In the strut that holds a washer's lid open, this part is the spring's upper seat, and it must swing out of the way when a heat-sensitive link parts in a fire. From the centre of the seat, where a 15.6 mm wide spring pushes up with 165 to 238 N, a 5 mm pivot pin lies 21 mm to the rear and 8 mm lower, and the link pulls down about 11.6 mm to the front through an 8 mm eye in 1.2 mm plate. The surrounding channel is 18 mm wide inside, and its front wall ends 4 mm below the seat; 20,000 are needed a year.

The part is a lever: the spring acts 21 mm from the pivot and the link 32.6 mm, so the link sees at most 238 x 21 / 32.6 = 153 N. A stamped and folded plate of steel DC01 combines seat, pivot ears and nose.

It is 2 mm thick. With the spring's push spread round its coil, the plate bends to about 115 MPa across its 16.6 mm width; 1.5 mm sheet would see over 200 MPa, too much for this steel. The width leaves 0.7 mm to the channel on each side, so paint doesn't make it stick.

Two ears fold down to the pin, with 5.5 mm holes and rounded ends that let them turn. Reliefs beside their bends keep the sheet from tearing. The nose is 7 mm wide, to pass the 8 mm eye, and its tip turns up by 40° so that the link can't slip off under load.

The model, in CadQuery:

```python
"""Safety plate."""

from math import cos, radians, sin, tan
import cadquery as cq

RELIEF = 2
PIN_HOLE = 5.5
CHANNEL_FRONT = 9.8
PLATE_PIN = (21, 202)
HOOK_W = 7
PLATE_T, PLATE_Z, PLATE_W, PLATE_EAR, NOSE_L, NOSE_ANGLE = 2, 210, 16.6, 6.7, 4, 40
PLATE_R, PLATE_EAR_R, PLATE_FRONT, NOSE_ROOT = 1, 6, 0.5 - CHANNEL_FRONT, -3.3 - CHANNEL_FRONT

t, side, back = PLATE_T, PLATE_W / 2, PLATE_PIN[0] + PLATE_EAR
ear_foot = PLATE_PIN[1] - PLATE_Z - PLATE_EAR
neck, ears = side - t - PLATE_R, PLATE_PIN[0] - PLATE_EAR

# the ears, bent down from the plate; the spring bears on z = 0
bent_ears = (
    cq.Workplane("XZ", origin=(0, back, 0))
    .polyline([
        (-side, ear_foot), (-side, t), (side, t), (side, ear_foot),
        (side - t, ear_foot), (side - t, 0), (t - side, 0), (t - side, ear_foot),
    ])
    .close()
    .extrude(2 * PLATE_EAR)
)
bent_ears = bent_ears.edges("|Y").edges(">>Z[-2]").fillet(PLATE_R)
bent_ears = bent_ears.edges("|Y").edges(">Z").fillet(PLATE_R + t)
bent_ears = bent_ears.edges("|X").edges("<Z").fillet(PLATE_EAR_R)
pin_hole = (
    cq.Workplane("YZ", origin=(-side, 0, 0))
    .center(PLATE_PIN[0], PLATE_PIN[1] - PLATE_Z)
    .circle(PIN_HOLE / 2)
    .extrude(PLATE_W)
)
bent_ears = bent_ears.cut(pin_hole)

# the spring seat, from the nose to the ears, with the relief for their bends
seat = (
    cq.Workplane("XY")
    .polyline([
        (-side, PLATE_FRONT), (side, PLATE_FRONT), (side, ears - RELIEF), (neck, ears - RELIEF),
        (neck, ears), (-neck, ears), (-neck, ears - RELIEF), (-side, ears - RELIEF),
    ])
    .close()
    .extrude(t)
)
seat = seat.edges("|Z").edges("<Y").fillet(PLATE_T)
seat = (
    seat.edges("|Z")
    .edges(cq.selectors.BoxSelector((-neck - 1, ears - RELIEF - 1, -1), (neck + 1, ears - RELIEF + 1, t + 1)))
    .fillet(1.5)
)

# the nose that the link holds down
angle = radians(NOSE_ANGLE)
miter = t / 2 * tan(angle / 2)
tip_y, tip_z = NOSE_ROOT - NOSE_L * cos(angle), t / 2 + NOSE_L * sin(angle)
dy, dz = t / 2 * sin(angle), t / 2 * cos(angle)
nose = (
    cq.Workplane("YZ", origin=(-HOOK_W / 2, 0, 0))
    .polyline([
        (0, 0), (0, t), (NOSE_ROOT + miter, t), (tip_y + dy, tip_z + dz),
        (tip_y - dy, tip_z - dz), (NOSE_ROOT - miter, 0),
    ])
    .close()
    .extrude(HOOK_W)
)
nose = (
    nose.edges("|X")
    .edges(cq.selectors.NearestToPointSelector((0, NOSE_ROOT + miter, t)))
    .fillet(PLATE_R)
)
nose = (
    nose.edges("|X")
    .edges(cq.selectors.NearestToPointSelector((0, NOSE_ROOT - miter, 0)))
    .fillet(PLATE_R + t)
)

result = bent_ears.union(seat).union(nose)
```
